A mobile X-ray unit needs a removable cover over the front of its body, behind the turning column. Batteries come out this way. x runs forward from the drive axle, z up from the ground, y from the middle.

- Above, the top cover ends at z = 765.5, with a 1 mm foam seal between. Below, a deck lies at z = 164.
- Side shells overlap it from y = ±190 outward. Fenders stand beside the deck, from y = ±139 outward and x = 466 forward, up to z = 256. Both go on after the cover, and come off before it.
- It screws with M5 to four blocks at y = ±199. Two have their faces at x = 407, z = 729, looking 35 degrees upward; two at x = 422, z = 390, looking 30 degrees downward.
- The column's axis is at x = 625. Its collar sweeps a radius of 170, at any height above z = 375.
- An M25 bush for the mains plug sits high on the right.
- Wiped daily, knocked by beds. 150 a year, no hardened tool.

A large, light cover at 150 a year suits vacuum-formed ABS, 3 mm thick. The shape is a folded front without side walls: out to a nose at z = 545, back to a waist at z = 288, and out again to the deck. All of it pulls straight off the form.

The nose would stand in the collar's way. A round hollow of radius 198 about the column's axis takes it back and leaves 28 clear. It runs out into the sloping faces above and below, so it makes no undercut and no ledge that holds dirt. Its rim is rounded by 7.

The 28 is for fingers. The collar is not round: its flanks lie about 117 from the axis, so as it turns under power the gap closes from about 80 to 28. A finger laid over the rim needs 25, and the other 3 are for the spread of the formed cover and its play on the screws. A radius of 178 would clear the collar too, but by only 8, and the finger would be crushed.

The cover is 414 wide, so each edge tucks 17 under a side shell, which hides the screws. Their holes are 6.6, which gives the M5 screws 0.8 each way for the spread of formed parts. The lower edge stops 1 above the deck. A 25.5 mm hole at z = 710 takes the plug's bush; one of 25 would leave its M25 thread no play.

The model, in build123d:

```python
"""Front cover, one of four centre covers between the side shells: rear, dock (upper rear), top and front. Some helpers serve all four."""

import math
from functools import cache
from build123d import *

SKIN = 3
SEAM_GAP = 1
CENTRE = [(-195, 30, 0), (-336, 203, 62), (-326, 390, 490), (-241, 560, 33), (-326, 785, 42), (-275, 889, 50), (175, 889, 300), (309, 874, 100),
          (448, 676, 400), (514, 545, 20), (366, 288, 40), (475, 150, 0), (475, 30, 0)]
COVER_Y = 207
COVER_SCREW_Y = 199
FRONT_SPLIT_Z = 765
COVER_FOOT_Z = 165
SWEEP_R = 198  # 28 outside the collar's sweep, so that it crushes no finger
SEATS = {"rear": [(0, 140), (2, 140)], "dock": [(3, 165), (5, 75)], "top": [(5, 130), (5, 420), (7, 100)], "front": [(7, 175), (9, 180)]}  # edge of CENTRE, way along it
DOCK_X, DOCK_Y, DOCK_Z = -205, 108, 792
CONSOLE, CONSOLE_Z = [(190, -140, 20), (190, 140, 20), (268, 140, 20), (268, -140, 20)], 864
COL_X = 625
CLEAR = {3: 3.4, 4: 4.5, 5: 5.5, 6: 6.6, 8: 9, 10: 11, 12: 13.5}
CUT, O = Mode.SUBTRACT, [(0, 0)]


def inset(corners, by):
    """The corners (u, v, radius) of a clockwise outline, with each edge moved inward by its own amount."""
    by = by if isinstance(by, list) else [by] * len(corners)
    moved = []
    for k, (u, v, r, *_) in enumerate(corners):
        here = Vector(u, v)
        a, b = (here - Vector(corners[k - 1][:2])).normalized(), (Vector(corners[(k + 1) % len(corners)][:2]) - here).normalized()
        p = here + (a * by[k] - b * by[k - 1]) / a.cross(b).Z
        moved.append((p.X, p.Y, r))
    return moved


def bend(before, here, after, r):
    """Start, middle and end of the arc that rounds a corner."""
    a, b = (before - here).normalized(), (after - here).normalized()
    half = math.radians(a.get_angle(b)) / 2
    return here + a * r / math.tan(half), here + (a + b).normalized() * r * (1 / math.sin(half) - 1), here + b * r / math.tan(half)


def chain(arcs):
    """Arcs and the straights between them."""
    edges = []
    for (p, m, q), (n, _, _) in zip(arcs, arcs[1:]):
        if (p - q).length > 1e-6:
            edges.append(Edge.make_three_point_arc(p, m, q))
        if (q - n).length > 1e-6:
            edges.append(Edge.make_line(q, n))
    return Wire(edges)


def outline(corners, wall=0):
    """A face through corners (u, v) or (u, v, radius). With a wall, a clockwise outline's outer radii shrink and its inner ones grow."""
    points, arcs = [Vector(c[:2]) for c in corners], []
    for k, c in enumerate(corners):
        before, here, after = points[k - 1], points[k], points[(k + 1) % len(points)]
        outer = (before - here).cross(after - here).Z > 0
        arcs.append(bend(before, here, after, c[2] + (-wall if outer else wall) if len(c) > 2 and c[2] else 0))
    face = Face(chain(arcs + arcs[:1]))
    return face if face.normal_at().Z > 0 else -face


def inner(corners, wall):
    return outline(inset(corners, wall), wall)


def rect(length, width, r=0, at=(0, 0)):
    return [(at[0] + i * length / 2, at[1] + j * width / 2, r) for i, j in ((-1, -1), (-1, 1), (1, 1), (1, -1))]


def level(z, up=1):
    """The plane at height z; looking down, u stays x and v is -y."""
    return Plane((0, 0, z), (1, 0, 0), (0, 0, up))


def end(x, out):
    """The plane at x whose normal is out along x; v is z."""
    return Plane((x, 0, 0), (0, out, 0), (out, 0, 0))


def spots(plane, points):
    return [(plane.location if isinstance(plane, Plane) else plane) * Pos(p[0], p[1]) for p in points]


def prism(shape, start, stop, plane=Plane.XY, mode=Mode.ADD):
    """Extrudes an outline or a face from start to stop along the plane's normal."""
    extrude(plane.offset(start) * (outline(shape) if isinstance(shape, list) else shape), stop - start, dir=plane.z_dir, mode=mode)


def boss(d, start, stop, points=O, plane=Plane.XY, mode=Mode.ADD):
    with Locations(*spots(plane.offset(min(start, stop)), points)):
        Cylinder(d / 2, abs(stop - start), align=(Align.CENTER, Align.CENTER, Align.MIN), mode=mode)


def drill(places, d, depth, sink=0, counterbore=None):
    """Holes into the face at each place; sink is a 90 degree countersink's diameter, counterbore is (diameter, depth)."""
    top = (Align.CENTER, Align.CENTER, Align.MAX)
    with Locations(*places):
        Cylinder(d / 2, depth, align=top, mode=CUT)
        if sink:
            Cone(d / 2, sink / 2, (sink - d) / 2, align=top, mode=CUT)
        if counterbore:
            Cylinder(counterbore[0] / 2, counterbore[1], align=top, mode=CUT)


def seat(edge, way, y=0, depth=0):
    """The place on the centre covers that lies way along an edge of CENTRE; its z looks outward and its x across the cart."""
    a, b = (Vector(c[0], y, c[1]) for c in CENTRE[edge:edge + 2])
    along = (b - a).normalized()
    out = Vector(-along.Z, 0, along.X)
    return Plane(a + along * way - out * depth, (0, 1, 0), out).location


def cover_screws(*covers):
    return [seat(*s, y) for c in covers for s in SEATS[c] for y in (-COVER_SCREW_Y, COVER_SCREW_Y)]


PLUG_SEAT = seat(7, 200, -146)


def soften(body, wall, near):
    """Rounds the rim of a hollow in the centre covers."""
    profile = inner(CENTRE, wall).outer_wire()
    fillet([e for e in body.edges() if all(near(p) and profile.distance_to((p.X, p.Z)) < 0.01 for p in (e @ 0, e @ 0.5, e @ 1))], 7 - wall)


@cache
def centre_body(wall, cover, half=COVER_Y):
    """The body between the shells as a solid, wall inside its outer face, with the hollows of one cover."""
    lean = math.radians(34)
    with BuildPart() as body:
        prism(inner(CENTRE, wall), -half, half, Plane.XZ)
        if cover == "front":  # room for the collar to swing
            boss(2 * (SWEEP_R + wall), 320, 760, [(COL_X, 0)], mode=CUT)
            soften(body, wall, lambda p: p.X > 400 and abs(p.Y) < 180)
        if cover == "top":
            loft([level(CONSOLE_Z + h) * inner(CONSOLE, -h * math.tan(lean) - wall / math.cos(lean)) for h in (-wall, 27)], ruled=True, mode=CUT)
            soften(body, wall, lambda p: 150 < p.X < 300 and abs(p.Y) < 180)
        if cover == "dock":  # not in this cover: room for the parked X-ray head at the upper rear
            room = Solid.make_loft([(end(DOCK_X + wall - h, -1) * outline(rect(2 * (DOCK_Y + wall + h / 14), 2 * (100 + wall + h / 14), 24 + wall, (0, DOCK_Z + 104)))).outer_wire() for h in (0, 140)], ruled=True)
            add(room.fillet(10 + wall, room.faces().sort_by(Axis.X)[-1].edges()), mode=CUT)
            soften(body, wall, lambda p: p.X < DOCK_X + 10 and abs(p.Y) < DOCK_Y + 20 and p.Z > DOCK_Z - 20)
    return body.part


def cover_blank(cover, x0, x1, z0, z1):
    add(centre_body(0, cover))
    add(centre_body(SKIN, cover, COVER_Y + 5), mode=CUT)
    prism([(x0, z0), (x0, z1), (x1, z1), (x1, z0)], -COVER_Y - 5, COVER_Y + 5, Plane.XZ, Mode.INTERSECT)
    drill(cover_screws(cover), CLEAR[6], 5)


@cache
def make_front_cover():
    with BuildPart() as cover:
        cover_blank("front", 340, 560, COVER_FOOT_Z, FRONT_SPLIT_Z - SEAM_GAP / 2)
        drill([PLUG_SEAT], 25.5, 5)  # clears the bush's M25 thread
    return cover.part


result = make_front_cover()
```
